Inside a flooded survey vehicle, cables up to 16 mm thick run lengthwise between two 10 mm titanium side plates with inner faces 190 mm apart. Design the support they are tied to. Five stand along each vehicle, so ten a year. The cables lie 36 mm to each side of the middle, and the support's underside comes 11 mm above their centres. It should also help to hold the two plates at their distance. The cables weigh little; the worst load is a fitter pulling on one with 300 N. Ties must go round it without tools. Sea water to 4500 m.

A plain flat bar across the gap does both jobs: the ties go round it, and welded at both ends it braces the side plates. It is 190 mm long, 60 mm wide and 10 mm thick, in grade 2 titanium, which welds to the plates and doesn't corrode. The thickness is that of the side plates, so it can be laser-cut from the same sheet.

Taken as simply supported, with the 300 N pull at mid-span, it sees 300 × 190 / 4 = 14 N m. Its section modulus is 60 × 10² / 6 = 1000 mm³, so the stress is 14 MPa. Ties lie side by side along the 190 mm length. The 60 mm width runs the same way as the cables, so each tie is led at a slant under its cable, from one side of it to the other; one laid straight round the bar would slip off the cable.

I leave out holes and slots. A tie can then sit anywhere across the bar, and a cable can be moved later. With its underside 11 mm above the centres, the thickest cable clears it by 3 mm before it is drawn up.

Left as the laser cuts them, the bar's edges would be sharp, and would cut into ties, cable sheaths and the fitter's hands. Its four 190 mm edges are therefore rounded to 1 mm, before it is welded in.

The part in CadQuery (millimetres):

```python
"""Cable rail. The trunks are tied to these; the ties aren't drawn"""

import cadquery as cq

PLATE = 10
FRAME_IN = 95
CABLE_RAIL_W = 60
EDGE_ROUND = 1

result = (
    cq.Workplane("XY")
    .box(CABLE_RAIL_W, 2 * FRAME_IN, PLATE, centered=(True, True, False))
    .edges("|Y")
    .fillet(EDGE_ROUND)  # ties, cables and hands meet the long edges
)
```
